Inside a hand-operated gas adjuster, a rotating screw has to push and pull a plastic plunger that is kept from turning. The part wanted joins the two. Distances are from the plunger's front face, positive toward the operator.

- Screw: stainless, M16 x 2 left-hand. A 24 mm collar on it must stop the part when the collar's face is at +6 mm. The first 4 mm of thread next to the collar is relieved.
- Plunger: 49.8 mm across, with a central recess 24 mm wide and 15 mm deep. Three M4 threads, 12 mm deep, lie on a 35 mm circle.
- Room: the barrel's bore is 50 mm, and a fixed wall comes as near as +14 mm.
- Load: 490 N toward the operator while turning, 590 N at the relief setting, and 190 N the other way under vacuum.
- Use: frequent hand turning, light grease, 18 to 22 °C.
- Quantity: 200 a year.

Frequent turning under load against a stainless screw calls for a different metal in the nut, so that the threads do not gall. CuSn12 bronze does this, and the whole form is turned in line with the thread.

The nut is 20 mm long, but only its 6 mm flange stands in front of the plunger. The other 14 mm is a 23.8 mm body inside the recess, which also centres it. The flange's front face meets the screw's collar at +6 mm and ends the stroke.

At that end the screw's relief leaves 16 mm, or eight turns, engaged. The thread pressure is then 590 N / (8 x 47 mm²) = 1.6 MPa.

Under pressure the plunger bears on the 45 mm flange. Three M4 screws in 4.5 mm holes are needed for the 190 N vacuum pull. On the 35 mm circle their 7 mm heads pass 2 mm outside the collar, and the flange clears the barrel by 2.5 mm all round.

The part in OpenSCAD (millimetres):

```openscad
// Lead nut.

$fn = 96;

BREAK = 0.5;  // edge chamfer
CLEAR_4 = 4.5;  // clearance hole
LEAD_NUT_D = 16;
LEAD_NUT_END = -14;
NUT_FLANGE = 6;
NUT_BODY = 24;
NUT_PCD = 35;

eps = 0.01;

body_d = NUT_BODY - 0.2;
flange_d = 45;

module blank() {
    rotate_extrude()
        polygon([
            [0, LEAD_NUT_END],
            [body_d / 2 - BREAK, LEAD_NUT_END],
            [body_d / 2, LEAD_NUT_END + BREAK],
            [body_d / 2, 0],
            [flange_d / 2, 0],
            [flange_d / 2, NUT_FLANGE - BREAK],
            [flange_d / 2 - BREAK, NUT_FLANGE],
            [0, NUT_FLANGE]
        ]);
}

module nut_screws() {
    for (a = [30 : 120 : 270])
        rotate([0, 0, a])
            translate([NUT_PCD / 2, 0, 0])
                children();
}

difference() {
    blank();

    translate([0, 0, LEAD_NUT_END - eps])
        cylinder(d = LEAD_NUT_D, h = NUT_FLANGE - LEAD_NUT_END + 2 * eps);

    nut_screws()
        translate([0, 0, -eps])
            cylinder(d = CLEAR_4, h = NUT_FLANGE + 2 * eps);
}
```
